- Job: closes the top and tail of a rover's watertight hull and gives its covers a flat seat. 20 a year; rain, mud, immersion.
- Datum: x from the mid-plane, y forward, z up from the ground, in mm.
- Mild steel side walls: inner faces at x ±192.
- Seats, as (y, z): upright from (-528, 160) to (-528, 299), sloping to (-413, 436), level to (487, 436).
- The steel belly meets it 40 mm past each end, towards (-420, 120) and (510, 330).
- A battery 310 wide and 290 long, centred at y 260, lifts out through the deck.
- Panel controls reach in through the slope: x -120 to 91, 34 to 151 up it. Hands need access through the tail.
- 27 threaded bosses, 10 mm shanks: 17 round the deck, 6 on the slope, 4 on the tail, most at x ±178 to 180.
- Deck load: 1.2 kN.

The seats form one continuous profile, so I make the frame from a single 3 mm blank with four bends instead of joining three panels. That leaves no weld across a sealing face. Mild steel S235 welds to the walls and belly without trouble, and laser cutting places all openings and boss holes in one set-up.

The sheet is 384 mm wide and fits between the side walls. The deck opening is 320 x 812 mm. It passes the 310 mm battery with 5 mm a side and leaves a 32 mm rim for seal and bosses.

The slope has a 300 x 125 mm port, which clears the controls and their nuts. The tail has one of 300 x 70 mm for hands. All corners have a 12 mm radius, which keeps the stress there low. Straight from the laser, the rims of all three openings are sharp and can cut a hand that reaches in, so I break both edges of each rim by 0.5 mm while the blank is still flat. Of the deck's 32 mm rim, 31.5 mm stays flat for seal and bosses.

The boss holes are 10.3 mm, which locates the 10 mm shanks for welding. Both ends run 40 mm past the last bend, so the seams to the belly lie on flat metal away from the bends.

CAD program (CadQuery, mm):

```python
"""Hull frame. The hull's top and tail: a frame round the deck hatch and the two service ports."""

import math
import cadquery as cq

THIN = 1.9
LIGHT = 2.28
MEDIUM = 3.04
HEAVY = 4.76
BEND_R = {THIN: 2, LIGHT: 3, MEDIUM: 4, HEAVY: 9}
GASKET_GAP = 2
HULL_X, TAIL_Y, BELLY_Z, DECK_Z = 195, -532, 120, 443
WALL_X = HULL_X - MEDIUM
TAIL_Z, KNEE_Z, PANEL_ANGLE, PANEL_LENGTH = 160, 300, 50, 184
BELLY_Y, NOSE_Y, NOSE_Z, BROW_Y, FRAME_LAP = (-420, 455), 510, (230, 330), 487, 40
FRAME_Z, FRAME_DEPTH = DECK_Z - HEAVY - GASKET_GAP, THIN + GASKET_GAP
HATCH_X, HATCH_Y = 160, (-370, 442)
PANEL_HATCH, TAIL_HATCH, PORT_X = (30, 155), (200, 270), 150
PANEL_SCREWS = [(x, u) for x in (-180, 180) for u in (22, 168)] + [(-73, 168), (73, 168)]
TAIL_SCREWS = [(x, 180) for x in (-180, -55, 55, 180)]
DECK_SCREWS = [(x, -390 + 138 * k) for x in (-178, 178) for k in range(7)] + [(0, -390), (-70, 462), (70, 462)]
BOSS_D = 10
EDGE_BREAK = 0.5  # on both edges of each opening's rim, where hands reach in


def polar(length, degrees):
    return length * math.cos(math.radians(degrees)), length * math.sin(math.radians(degrees))


def toward(point, length, degrees):
    dy, dz = polar(length, degrees)
    return point[0] + dy, point[1] + dz


def along(a, b, length):
    share = length / math.dist(a, b)
    return a[0] + (b[0] - a[0]) * share, a[1] + (b[1] - a[1]) * share


def inset(path, depth):
    """The polyline moved to its right by depth."""
    normals = [((b[1] - a[1]) / math.dist(a, b), (a[0] - b[0]) / math.dist(a, b)) for a, b in zip(path, path[1:])]
    normals = [normals[0], *normals, normals[-1]]
    mitres = [(depth / (1 + m[0] * n[0] + m[1] * n[1]), m, n) for m, n in zip(normals, normals[1:])]
    return [(p[0] + k * (m[0] + n[0]), p[1] + k * (m[1] + n[1])) for p, (k, m, n) in zip(path, mitres)]


def slope(y, z, degrees):
    """A face that rises forward from (y, z): x across, y up the slope, z outward."""
    run, rise = polar(1, degrees)
    return cq.Plane(origin=(0, y, z), xDir=(1, 0, 0), normal=(0, -rise, run))


PANEL, TAIL = slope(TAIL_Y, KNEE_Z, PANEL_ANGLE), slope(TAIL_Y, 0, 90)
DECK = cq.Plane.XY(origin=(0, 0, DECK_Z))
PANEL_PATH = [(TAIL_Y, TAIL_Z), (TAIL_Y, KNEE_Z), toward((TAIL_Y, KNEE_Z), PANEL_LENGTH, PANEL_ANGLE)]
HEEL, KNEE = inset(PANEL_PATH, FRAME_DEPTH)[:2]
SHOULDER_AT = (KNEE[0] + (FRAME_Z - KNEE[1]) / math.tan(math.radians(PANEL_ANGLE)), FRAME_Z)
FRAME_CORNERS = [HEEL, KNEE, SHOULDER_AT, (BROW_Y, FRAME_Z)]
BELLY_CORNERS = [(NOSE_Y, NOSE_Z[1]), (NOSE_Y, NOSE_Z[0]), (BELLY_Y[1], BELLY_Z), (BELLY_Y[0], BELLY_Z)]
REAR_SEAM, FRONT_SEAM = along(HEEL, BELLY_CORNERS[-1], FRAME_LAP), along(FRAME_CORNERS[-1], BELLY_CORNERS[0], FRAME_LAP)


def round_corner(body, point, radius):
    return body.edges(cq.selectors.NearestToPointSelector((0, *point))).fillet(radius)


def bent_sheet(path, t, half_width):
    """A bent sheet across the hull: one face follows path, the metal lies to its right."""
    back, r = inset(path, t), BEND_R[t]
    sheet = cq.Workplane("YZ").polyline([*path, *back[::-1]]).close().extrude(half_width, both=True)
    for a, b, c, behind in zip(path, path[1:], path[2:], back[1:]):
        right_turn = (b[0] - a[0]) * (c[1] - b[1]) < (b[1] - a[1]) * (c[0] - b[0])
        sheet = round_corner(sheet, b, r + t * right_turn)
        sheet = round_corner(sheet, behind, r + t * (not right_turn))
    return sheet


def opening(plane, half_width, span, radius, depth):
    outline = cq.Sketch().rect(2 * half_width, span[1] - span[0]).vertices().fillet(radius)
    return cq.Workplane(plane).center(0, sum(span) / 2).placeSketch(outline).extrude(-depth)


def holes(plane, points, diameter, depth):
    return cq.Workplane(plane).pushPoints(points).circle(diameter / 2).extrude(-depth)


part = bent_sheet([REAR_SEAM, *FRAME_CORNERS, FRONT_SEAM], MEDIUM, WALL_X)
for plane, half_width, span, screws in ((DECK, HATCH_X, HATCH_Y, DECK_SCREWS), (PANEL, PORT_X, PANEL_HATCH, PANEL_SCREWS),
                                        (TAIL, PORT_X, TAIL_HATCH, TAIL_SCREWS)):
    part = part.cut(opening(plane, half_width, span, 12, 12))
    part = part.cut(holes(plane, screws, BOSS_D + 0.3, 12))

rims = [wire.Edges() for face in part.faces().vals() for wire in face.innerWires()]
# a boss hole's rim is a single edge, and stays square
part = part.newObject([edge for rim in rims if len(rim) > 1 for edge in rim]).chamfer(EDGE_BREAK)

result = part
```
